A servo motor's holding brake clamps this rotating disc between two flat steel plates when the power goes off.

- Clamping force: 324 N. The brake must hold at least 3.2 N m, with good margin for a friction that varies.
- Drive: a steel hub on the shaft, 26 mm square with 3 mm corner radii. The disc must slide on it freely.
- Around it: three fixed spacers of 6 mm diameter on a 57 mm circle.
- The plates are bored 19 and 38 mm.
- Axial room: 9.62 mm between the magnet's face and the far plate. The moving plate takes 4.5 mm of it, and 0.12 mm must remain as the total air gap.
- Released, it turns at up to 5,000 rpm.
- Dry, warm space; 40,000 a year.

Torque grows with the rubbing radius, so the disc goes out to 50.4 mm, which leaves 0.3 mm to the spacers. Both faces are relieved by 0.3 mm inside 43 mm, so only the outer band rubs, at a mean radius of 23.4 mm. With a friction of 0.31 it holds 324 x 2 x 0.31 x 0.0234 = 4.7 N m. The pressure on the band is 324 / 543 = 0.6 MPa.

It is hot-pressed from a phenolic friction compound, so lining and carrier are one piece. The axial room leaves 5.00 mm for its thickness. Any error there goes straight into the 0.12 mm gap, so both faces are machined after pressing.

The square is broached to 26.1 mm, enough to slide on the hub at the price of a little backlash. Its edges are chamfered by 0.4 mm to find the hub, and both sides work alike, so it cannot be fitted wrongly.

CAD program (CadQuery, mm):

```python
"""Friction disc, finished: stock, the machining allowance on the rubbing bands and in the square, is 0. Both sides work alike; only the rim leans in, by 1 degree."""

import math
import cadquery as cq

DISC_T, DISC_D, DISC_BAND_D, DISC_RELIEF, DISC_EDGE = 5, 50.4, 43, 0.3, 0.4  # only its outer band rubs
HUB_AF = 26
HUB_CORNER_R = 3
DISC_PLAY = 0.1


def lean(height, angle):
    return height * math.tan(math.radians(angle))


def hub_square(over=0.0):
    return cq.Sketch().rect(HUB_AF + 2 * over, HUB_AF + 2 * over).vertices().fillet(HUB_CORNER_R + over)


stock = 0.0

disc = (
    cq.Workplane("XZ")
    .polyline([
        (0, DISC_RELIEF),
        (DISC_BAND_D / 2 - DISC_RELIEF, DISC_RELIEF),
        (DISC_BAND_D / 2 + stock, -stock),
        (DISC_D / 2 + lean(stock, 1), -stock),
        (DISC_D / 2 - lean(DISC_T + stock, 1), DISC_T + stock),
        (DISC_BAND_D / 2 + stock, DISC_T + stock),
        (DISC_BAND_D / 2 - DISC_RELIEF, DISC_T - DISC_RELIEF),
        (0, DISC_T - DISC_RELIEF),
    ])
    .close()
    .revolve(360, (0, 0), (0, 1))
)
disc = disc.cut(cq.Workplane("XY").placeSketch(hub_square(DISC_PLAY / 2 - stock)).extrude(DISC_T))
disc = (
    disc.edges("not |Z")
    .edges(cq.selectors.BoxSelector((-HUB_AF, -HUB_AF, -1), (HUB_AF, HUB_AF, DISC_T + 1), boundingbox=True))
    .edges(cq.selectors.BoxSelector((-0.6 * HUB_AF, -0.6 * HUB_AF, 0), (0.6 * HUB_AF, 0.6 * HUB_AF, DISC_T), boundingbox=True))
    .chamfer(DISC_EDGE + stock)
)

result = disc
```
